Two V-belts drive a mower's rotor along the outside of the machine. A back plate is in place; the open side needs a cover. Datum: the rotor's axis on the back plate's outer face; x rearward, z up, mm.

- Back plate, 2 thick, corners: (-100, -38), (-55, -86), (920, -76), (962, -33), (962, 67), (920, 110), (-55, 110), (-100, 67).
- Pulleys, 146 diameter, turn at (0, 0) and (855, 12). The second shifts 25 either way when belts are tightened. Their end screws reach 48.3 outward.
- Three posts with M8 threads end 51.5 outward, at x = 115, 425 and 735, z = 6.
- Outer belt: 29 outward. Its tension must be checked with the cover on.
- Nothing may stand more than 70 outward.
- No finger may reach the belts from the side. 150 a year.

The cover is a shallow pan of 1.5 mm DC01, which folds easily and shrugs off brambles once painted. Its face has the back plate's eight corners, with a flange folded down from each side.

The face rests on the posts, so its inside lies 51.5 mm out and clears the turning end screws by 3.2 mm. The pan is 55 mm deep. Its flanges pass outside the back plate with 1.5 mm of clearance and lap its full 2 mm thickness, which closes the joint without more screws. With the rear pulley shifted back by 25 mm, about 10 mm remain behind it.

Each flange stops 1 mm short of its corners, so the eight bends don't foul each other and need no welding. Three 9 mm holes take the screws.

A 7 mm hole in the top flange, in line with the outer belt, lets a thin probe press on it.

The model, in OpenSCAD:

```openscad
// Belt guard. A probe through the hole in its top tries the outer belt's tension.
//
// x runs rearward, y down and z outward from the inside of the face; the brief's datum lies at (-885, -188, -51.5).

$fn = 96;
eps = 0.01;

CLEAR_8 = 9;
GROOVES = [10, 25];
OUTER_PULLEY_Y = 427;
GUARD_Y = 421;
GUARD_OUT = 476;
GUARD_T = 1.5;
GUARD = [[-985, 150], [-940, 102], [35, 112], [77, 155], [77, 255], [35, 298], [-940, 298], [-985, 255]];
GUARD_POSTS = [for (x = [-770, -460, -150]) [x, 194]];
PROBE_HOLE = 7;
PROBE_X = -500;

function heading(a, b) = atan2(b.y - a.y, b.x - a.x);

function arc(r, from, to, centre) =
    let (n = $fn / 4)
    [for (i = [0 : n]) let (w = from + (to - from) * i / n) centre + r * [cos(w), sin(w)]];

// A bend on the edge a-b and a square flange below it, 1 short of each corner.
module fold(a, b, t, depth) {
    translate([a.x, a.y, 0])
        rotate([0, 0, heading(a, b)])
            translate([1, 0, 0])
                rotate([90, 0, 90])
                    linear_extrude(norm(b - a) - 2)
                        polygon(concat(
                            [[eps, 0], [eps, t]],
                            arc(2 * t, 90, 180, [0, -t]),
                            [[-2 * t, t - depth], [-t, t - depth]],
                            arc(t, 180, 90, [0, -t])
                        ));
}

// A flat plate with round holes of diameter d at the points.
module plate(corners, t, points, d) {
    linear_extrude(t)
        difference() {
            polygon(corners);
            for (p = points)
                translate(p) circle(d = d);
        }
}

// A face with a flange folded down on each side; the corners run anticlockwise.
module pan(corners, t, depth, points, d) {
    plate(corners, t, points, d);
    for (i = [0 : len(corners) - 1])
        fold(corners[i], corners[(i + 1) % len(corners)], t, depth);
}

top = -GUARD[len(GUARD) - 2].y;
depth = OUTER_PULLEY_Y + GROOVES[1] - GUARD_OUT + GUARD_T;

difference() {
    pan([for (i = [len(GUARD) - 1 : -1 : 0]) [GUARD[i].x, -GUARD[i].y]],
        GUARD_T, GUARD_OUT - GUARD_Y,
        [for (p = GUARD_POSTS) [p.x, -p.y]], CLEAR_8);
    translate([PROBE_X, top, depth])
        rotate([90, 0, 0])
            cylinder(d = PROBE_HOLE, h = 3 * GUARD_T);
}
```
